- Covers the top and outer side of a long cooling fan on a machine table, beside a hot preheater.
- Datum: x = 0 at the outer face of the fan frame's low lip, inward positive; z = 0 at the table; y = 0 at the frame's front end.
- Frame: 409 mm long. Its inner wall has its outer face at x = 58.5 and its top edge at z = 102.
- The lip holds M3 nuts at z = 10.5 and y = 26, 204 and 383, for M3 x 6 button screws.
- The fan starts at x = 9 and its top is at z = 97.5.
- A bar that holds circuit boards can be slid over the fan by hand. Its underside is at z = 116.5.
- Two 1.5 mm end sheets, with inner faces 410 mm apart, will be cut to the hood's section and joined to it.
- It must lift off for cleaning, and hands will rest on it.
- Like the machine's other covers, it is earthed through its screws.
- 200 a year.

Top and outer side can be one sheet with one bend. I use 1.5 mm DC01, laser-cut and bent, 410 mm long. The end sheets are welded on, and the whole is powder-coated, except under the heads of the three screws: there the outside is masked, so that the screws earth the hood to the frame.

The top rests on the frame's inner wall at z = 102, so a hand's weight goes into that wall and the side sheet, not into the fan, which stays 4.5 mm below. It reaches 3 mm past that wall and covers its cut edge.

The side comes down to 0.5 mm above the table, so it doesn't rub on the paint. Three 3.4 mm holes, 10 mm above its lower edge, match the nuts in the lip. With those screws out and the board bar slid inward, clear of the hood, it lifts straight off.

The long edge is where hands land, so its outer radius is 10 mm. The fan's corner is 9 mm from the side sheet, which leaves room for that bend.

The part in CadQuery (millimetres):

```python
"""Fan hood, drawn where it stands in the machine: the brief's x = 0, y = 0, z = 0 is at (-459.5, 224, 299.5) here, with the axes the same way."""

import cadquery as cq

TABLE_T = 1.5
TABLE_PLATE_TOP = 298
TABLE_TOP = TABLE_PLATE_TOP + TABLE_T
FAN_X = (-461, -401)
FAN_Y = (222, 635)
FAN_TOP = 403
CLEARANCE = {2.5: 2.9, 3: 3.4, 4: 4.5, 5: 5.5, 6: 6.6, 8: 9}

S_FAN_HOOD = [(y, 310) for y in (250, 428, 607)]

BEND_R = 8.5  # inner radius
OUTER_R = BEND_R + TABLE_T
FRONT = FAN_X[1] + 3
BOTTOM = TABLE_TOP + 0.5

# The section of the bent sheet, drawn along the outside and back along the inside
hood = (
    cq.Workplane("XZ", origin=(0, FAN_Y[0] + TABLE_T, 0))
    .moveTo(FRONT, FAN_TOP)
    .lineTo(FAN_X[0] + OUTER_R, FAN_TOP)
    .tangentArcPoint((-OUTER_R, -OUTER_R))
    .lineTo(FAN_X[0], BOTTOM)
    .lineTo(FAN_X[0] + TABLE_T, BOTTOM)
    .lineTo(FAN_X[0] + TABLE_T, FAN_TOP - OUTER_R)
    .tangentArcPoint((BEND_R, BEND_R))
    .lineTo(FRONT, FAN_TOP - TABLE_T)
    .close()
    .extrude(-(FAN_Y[1] - FAN_Y[0] - 2 * TABLE_T))
)

# Clearance holes for the M3x6 button screws
holes = (
    cq.Workplane("YZ", origin=(FAN_X[0], 0, 0))
    .pushPoints(S_FAN_HOOD)
    .circle(CLEARANCE[3] / 2)
    .extrude(6)
)

result = hood.cut(holes)
```
